The left boot of a toy robot, with a mock track, hides a 12 mm wheel at (x 14, y 8, z 6) and an 8.4 mm roller at (9.7, -14.3, 4.2), measured left, back and up from mid-plane, neck axis and floor; both must reach the floor, and the boot must not. It hangs on the gearbox's post at y 0, z 24.7, which ends at x 16.8 in two flats 3.2 mm apart and takes a 1.7 × 6 mm screw. Lower down the gearbox offers a side wall at x 5.2, a 1.5 mm dowel at (y -6.5, z 3.9) that stands out 1.8 mm, and under its floor at z 2.4 a barb 0.8 mm deep and 2.4 mm wide, which catches at x 3.8, y -0.6. The torso above z 17 reaches x 15.6, the boot must stay outside x 1.5, clear of the other one, a hand squeezes with 30 N, and 200,000 are made a year.

Boot and track are one ABS shell, open toward the middle, so there is no sole to fasten. Its walls are mostly 1.2 mm, and its underside stays 1.2 mm off the floor, with notches for wheel and roller.

A cup round the post holds the screw's head, and a keyed hole clocks the boot. A 3.6 mm tube takes the dowel. Tube and heel strut end 0.05 mm from the gearbox's wall, so a squeeze closes that gap and goes straight in: the tube's lowest 0.4 mm hangs below that wall, and 30 N on the 6.5 mm² of its end that bears is 4.6 MPa.

The foot would still pull outward. A tongue of the floor, 6 mm wide and rooted at x 13.5, therefore snaps over the barb with a window. Bending it 0.8 mm over 9.9 mm strains it by 1.5 × 1.2 × 0.8 / 9.9² = 1.5 %, which ABS stands for the few times that a boot comes off. The window opens downward and needs a slide in the mould.

The model, in FreeCAD:

```python
"""Left boot."""

import math
import FreeCAD as App
import Part
from FreeCAD import Vector

WALL, RIB, DRAFT, BOSS_DRAFT = 1.2, 1.0, 1.0, 0.6
CLEAR = 1.9
PIN = 1.5
PIN_BOSS = 3.6
PACK_X = 12.3
SLOT = 3.2
BOOT_DOWEL = (-6.5, 3.9)
DOWEL_BORE_END = 18
HEEL_STRUT = 15.4
BOOT_SIDE = [(-20.2, 9.3, 0, 2.8), (19.6, 9.3), (20.9, 17.5, 9), (15.5, 24.6, 6), (7, 26.4, 6), (0, 32.8, 4.5), (-8, 25, 12), (-21.7, 17, 8)]
BOOT_X, BOOT_BULGE_Z, BOOT_PLAN_R, BOOT_UPRIGHT_R, BOOT_EDGE_R = 25, 10.5, 35, 29, 2.6
HIP_X, HIP_Z, HIP_BORE, HIP_SEAT = 15.8, 24.7, 6.2, 18.8
HIP_POST, HIP_FLATS, HIP_END = 3.9, 3.2, 16.8  # the gearbox's post, keyed into the boot
BADGE = [(-7.2, 6.9), (7.2, 6.9, 0, 1.3), (0, 17.2, 2.6, 1.3)]
SOLE_Z, SOLE_END, TRACK_R, TOE_X, HEEL_X, TRACK_RECESS = 1.2, 22.3, 4.2, 19.5, 21.2, 0.7
CLEATS, CLEAT_GAP, CLEAT_H = (-58, -24, 10, 44), 0.8, 0.3  # grooves, in degrees round toe and heel from their tips
ROAD_WHEELS = (-14.2, 0, 14.2)
AXLE_Y = 8
TRACK = 28
BOX_X, BOX_FOOT, DECK_Z, TOWER_FRONT, TOWER_REAR, TOWER_TOP = 5.2, 2.4, 13.3, -5.8, 2.95, 26.9
BOX_SIDE = [(-14.8, BOX_FOOT, 1.4), (17.2, BOX_FOOT, 1.4), (17.2, DECK_Z, 1.4), (12, DECK_Z, 1), (7.5, 18.4, 2), (TOWER_REAR, 18.4, 0.5),
            (TOWER_REAR, TOWER_TOP, 1.4), (TOWER_FRONT, TOWER_TOP, 1.4), (TOWER_FRONT, DECK_Z, 0.5), (-14.8, DECK_Z, 1.4)]
ROLLER_W = 3
ROLLER_X = 8.2
ROLLER_Y = -14.3
WHEEL_NOTCH, LATCH_W, LATCH_ROOT, LATCH_SLIT = 5.6, 6, 13.5, 1.3
LATCH_Y = AXLE_Y - WHEEL_NOTCH - LATCH_W / 2
BARB_X = 3.8
BARB_W = 2.4
BARB_PLAY = 0.2
WINDOW_R = 0.4
# depths count toward -y, +x and +z
FRONT = App.Placement(Vector(0, 0, 0), App.Rotation(Vector(1, 0, 0), 90))
SIDE = App.Placement(Vector(0, 0, 0), App.Rotation(Vector(1, 1, 1), 120))
PLAN = App.Placement()


def tan(degrees):
    return math.tan(math.radians(degrees))


def polar(radius, degrees):
    return radius * math.cos(math.radians(degrees)), radius * math.sin(math.radians(degrees))


def raised(plane, depth, at=(0, 0)):
    """A plane moved to a depth, with its origin at a point."""
    return plane * App.Placement(Vector(at[0], at[1], depth), App.Rotation())


def box(x0, x1, y0, y1, radius=0):
    """The corners of a rectangle."""
    (x0, x1), (y0, y1) = sorted((x0, x1)), sorted((y0, y1))
    return [(x0, y0, radius), (x1, y0, radius), (x1, y1, radius), (x0, y1, radius)]


def side_of(a, b, bulge):
    """For the line or arc from a to b: how far a point lies outside it, and its outward direction there."""
    out = (b - a) / abs(b - a) * -1j
    if not bulge:
        return lambda p: (((p - a) / out).real, out)
    radius = (abs(b - a) ** 2 / 4 + bulge**2) / (2 * bulge)
    centre, way = (a + b) / 2 + out * (bulge - radius), math.copysign(1, bulge)
    return lambda p: (way * abs(p - centre) - radius, way * (p - centre) / abs(p - centre))


def meeting(first, second, near, inset):
    """Where two sides meet once both are moved in by inset."""
    for _ in range(12):
        (d1, n1), (d2, n2) = first(near), second(near)
        turn = (n2 / n1).imag
        near += 1j * ((d1 + inset) * n2 - (d2 + inset) * n1) / turn if abs(turn) > 0.02 else -(d1 + inset) * n1
    return near


def outline(plane, corners, inset=0.0):
    """A face through corners (x, y, corner radius, bulge of the next side); bulges and insets need them anticlockwise."""
    corners = [(complex(c[0], c[1]), *(*c, 0, 0)[2:4]) for c in corners]
    sides = [side_of(a[0], b[0], a[2]) for a, b in zip(corners, corners[1:] + corners[:1])]
    bends = []
    for k, (point, radius, _) in enumerate(corners):
        before, after = sides[k - 1], sides[k]
        way = math.copysign(1, (after(point)[1] / before(point)[1]).imag)
        radius = radius and way * max(radius - way * inset, 0.1)
        centre = meeting(before, after, point, inset + radius)
        n1, n2 = before(centre)[1], after(centre)[1]
        bends.append([centre + radius * n for n in (n1, (n1 + n2) / abs(n1 + n2), n2)])
    spots = lambda *points: [plane.multVec(Vector(p.real, p.imag, 0)) for p in points]
    edges = []
    for (_, radius, bulge), side, bend, following in zip(corners, sides, bends, bends[1:] + bends[:1]):
        a, b = bend[2], following[0]
        if radius:
            edges.append(Part.Arc(*spots(*bend)).toShape())
        if bulge:
            crest = (a + b) / 2 + 1j * (a - b) / abs(a - b) * bulge
            off, out = side(crest)
            edges.append(Part.Arc(*spots(a, crest - (off + inset) * out, b)).toShape())
        else:
            edges.append(Part.LineSegment(*spots(a, b)).toShape())
    return Part.Face(Part.Wire(edges))


def prism(plane, corners, start, end, draft=0.0, inset=0.0):
    """An outline drawn at depth start and extruded to depth end; a draft narrows it on the way, a negative one widens it."""
    face = outline(raised(plane, start), corners, inset)
    if not draft:
        return face.extrude(plane.Rotation.multVec(Vector(0, 0, end - start)))
    far = outline(raised(plane, end), corners, inset + abs(end - start) * tan(draft))
    return Part.makeLoft([face.OuterWire, far.OuterWire], True, True)


def rod(plane, at, d, start, end, draft=0.0):
    """A round of diameter d at depth start, running to depth end."""
    length = end - start
    if draft:
        shape = Part.makeCone(d / 2, d / 2 - length * tan(draft), length)
    else:
        shape = Part.makeCylinder(d / 2, length)
    # the seam runs along the underside
    shape.Placement = raised(plane, start, at) * App.Placement(Vector(0, 0, 0), App.Rotation(Vector(0, 0, 1), -90))
    return shape


def turned(corners, plane=PLAN):
    """A profile of (radius, depth) revolved about the plane's normal."""
    return outline(plane * FRONT, corners).revolve(plane.Base, plane.Rotation.multVec(Vector(0, 0, 1)), 360)


def socket(plane, at, d, start, end, draft=0.0):
    """A hole with a lead-in at its mouth; with a draft, d holds half way down."""
    lead, taper = 0.3, (end - start) / 2 * tan(draft)
    profile = [(0, start), (d / 2 + taper + 0.15, start), (d / 2 + taper, start + lead), (d / 2 - taper, end), (0, end)]
    return turned(profile, raised(plane, 0, at))


def boot_dome(inset=0.0):
    """The barrel that forms a boot's outer side."""
    radius, axis = BOOT_UPRIGHT_R - inset, BOOT_X - BOOT_PLAN_R
    x, z = polar(radius, 55)
    centre = BOOT_PLAN_R - BOOT_UPRIGHT_R
    plane = App.Placement(Vector(axis, 0, BOOT_BULGE_Z), App.Rotation(Vector(0, 0, 1), 180))
    return turned([(0, -z), (centre + x, -z, 0, radius - x), (centre + x, z), (0, z)], plane)


def boot_body(inset=0.0):
    """A boot's outer body; with an inset it is open toward the middle."""
    body = prism(SIDE, BOOT_SIDE, SLOT / 2 - inset, 27, DRAFT, inset).common(boot_dome(inset))
    domed = [f for f in body.Faces if isinstance(f.Surface, (Part.Toroid, Part.SurfaceOfRevolution))]
    side = max(domed, key=lambda f: f.Area)
    edges = sorted(side.Edges, key=lambda e: e.CenterOfMass.z)[1:]  # all but the lowest
    return body.makeFillet(BOOT_EDGE_R - inset, edges)


def sole_plan(inset=0.0):
    """A track narrows from heel to toe."""
    return [(0, -SOLE_END - 1), (TOE_X - inset, -SOLE_END - 1), (HEEL_X - inset, SOLE_END + 1), (0, SOLE_END + 1)]


def track_outline():
    end, middle = SOLE_END - TRACK_R, SOLE_Z + TRACK_R
    return [(-end, SOLE_Z), (end, SOLE_Z, 0, TRACK_R), (end, middle + TRACK_R), (-end, middle + TRACK_R, 0, TRACK_R)]


def track_body(inset=0.0):
    """The mock track under a boot; with an inset it is open toward the middle."""
    belt = prism(SIDE, track_outline(), SLOT / 2 - inset, BOOT_X, BOSS_DRAFT, inset)
    return belt.common(prism(PLAN, sole_plan(inset and inset + TRACK_RECESS), 0, 12))


def track():
    """The track with its rounded rim, the mock wheels in its sunk side, and cleats round toe and heel."""
    middle, end = SOLE_Z + TRACK_R, SOLE_END - TRACK_R
    body = track_body()
    body = body.makeFillet(0.4, max(body.Faces, key=lambda f: f.CenterOfMass.x).Edges)
    recess = prism(SIDE, track_outline(), 15, 25, inset=RIB + 0.2).cut(prism(PLAN, sole_plan(TRACK_RECESS), 0, 12))
    for y in ROAD_WHEELS:  # each with a slotted hub
        mock = rod(SIDE, (y, middle - 0.6), 4.4, 15, 25).cut(prism(SIDE, box(y - 0.4, y + 0.4, middle - 1.7, middle + 0.5), 15, 25))
        recess = recess.cut(mock.common(prism(PLAN, sole_plan(0.3), 0, 12)))
    foot = end + TRACK_R - CLEAT_H
    groove = prism(SIDE, [(foot, middle - CLEAT_GAP / 4), (foot + 1, middle - CLEAT_GAP), (foot + 1, middle + CLEAT_GAP), (foot, middle + CLEAT_GAP / 4)],
                   SLOT / 2, BOOT_X, -BOSS_DRAFT)
    toe_groove = groove.mirror(Vector(0, 0, 0), Vector(0, 1, 0))
    heel = [groove.rotated(Vector(0, end, middle), Vector(1, 0, 0), angle) for angle in CLEATS]
    toe = [toe_groove.rotated(Vector(0, -end, middle), Vector(1, 0, 0), -angle) for angle in CLEATS]
    return body.cut(recess).cut(heel).cut(toe)


def boot_room():
    """The room in a boot: its bulge, its track and the opening between them."""
    between = prism(PLAN, [(0, -18.8), (TOE_X - 0.6, -18, 2), (HEEL_X - 0.6, 17.4, 4), (0, 18.2)], 4, 11)
    return [boot_body(WALL), track_body(WALL), between.common(prism(PLAN, sole_plan(WALL + TRACK_RECESS), 0, 12))]


def waist_notch():
    """The notch that the torso stands in."""
    notch = [(0, -15.9), (HIP_X, -15.2, 11.5), (HIP_X, 6, 8), (PACK_X + 0.4, 12, 3), (PACK_X + 0.4, 26), (0, 26)]
    return prism(PLAN, notch, 10, 40).common(prism(SIDE, box(-30, 30, 17.3, 45), 0, 30, 2 * DRAFT))


def floor_notches():
    """The notches in a boot's floor for gearbox, wheel and roller, and the slit that frees the latch's tongue."""
    tongue = LATCH_Y - LATCH_W / 2
    floor = [(BOX_X + 0.3, BOX_SIDE[0][0], tongue - LATCH_SLIT / 2), (BOX_X + 0.3, AXLE_Y, BOX_SIDE[1][0]), (LATCH_ROOT, tongue - LATCH_SLIT, tongue),
             (TRACK / 2 + 2.2, AXLE_Y - WHEEL_NOTCH, AXLE_Y + WHEEL_NOTCH), (ROLLER_X + ROLLER_W + 1.3, ROLLER_Y - 4.2, ROLLER_Y + 4.4)]
    return [prism(SIDE, box(front, rear, 0, SOLE_Z + WALL + 0.6), 0, x, BOSS_DRAFT) for x, front, rear in floor]


def latch_window(foot=0.0):
    """The window in the latch's tongue that takes the barb, open down to foot."""
    wide = BARB_W / 2 + WINDOW_R
    return prism(PLAN, box(BARB_X - BARB_PLAY, BOX_X + 0.5, LATCH_Y - wide, LATCH_Y + wide, WINDOW_R), BOX_FOOT + 0.3, foot, -BOSS_DRAFT)


def hip_key(play=0.0):
    """The end of a hip post, with the two flats that clock the boot."""
    start, end, flat = HIP_X - 0.2, HIP_END, (HIP_FLATS + play) / 2
    post = rod(SIDE, (0, HIP_Z), HIP_POST - 0.3 + play, start, end, 5)
    return post.common(prism(SIDE, box(-3, 3, HIP_Z - flat, HIP_Z + flat), start, end))


def make_left_boot():
    butt = BOX_X + 0.05
    cup = rod(SIDE, (0, HIP_Z), HIP_BORE + 2 * RIB, HIP_X, 26, -DRAFT)  # cup round the screw
    boot = cup.common(boot_body(WALL / 2))
    boot = boot.fuse(boot_body().fuse(track()).cut(boot_room()))
    badge = prism(SIDE, BADGE, 20, 28).common(boot_dome(-0.6))
    badge = badge.cut(prism(SIDE, BADGE, 20, 28, inset=1.4).cut(boot_dome(-0.1)))
    badge = badge.common(prism(SIDE, BOOT_SIDE, SLOT / 2, 27, DRAFT, 0.1))
    boot = boot.fuse(badge.cut(boot_dome(WALL / 2)))
    boot = boot.cut([waist_notch(), *floor_notches(), latch_window()])
    lead_in = [(SLOT / 2, SOLE_Z + WALL - 0.3), (SLOT / 2 + 0.6, SOLE_Z + WALL + 0.3), (SLOT / 2, SOLE_Z + WALL + 0.3)]  # on the tongue's tip
    boot = boot.cut(prism(FRONT, lead_in, -LATCH_Y - LATCH_W, -LATCH_Y + LATCH_W))
    struts = [rod(SIDE, BOOT_DOWEL, PIN_BOSS, butt, HEEL_X, -BOSS_DRAFT),  # they carry a hand's squeeze to the gearbox
              prism(SIDE, box(HEEL_STRUT - RIB / 2, HEEL_STRUT + RIB / 2, SOLE_Z + WALL / 2, SOLE_Z + TRACK_R), butt, HEEL_X, -BOSS_DRAFT)]
    boot = boot.fuse([strut.common(track_body(WALL / 2)) for strut in struts])
    boot = boot.cut(socket(SIDE, BOOT_DOWEL, PIN + 0.05, butt, DOWEL_BORE_END, BOSS_DRAFT))
    boot = boot.cut(rod(SIDE, (0, HIP_Z), HIP_BORE, HIP_SEAT, 27, -DRAFT))
    boot = boot.cut(rod(SIDE, (0, HIP_Z), CLEAR, HIP_X, HIP_SEAT))
    boot = boot.cut(hip_key(0.2))
    return boot.removeSplitter()


result = make_left_boot()
Part.show(result)
```
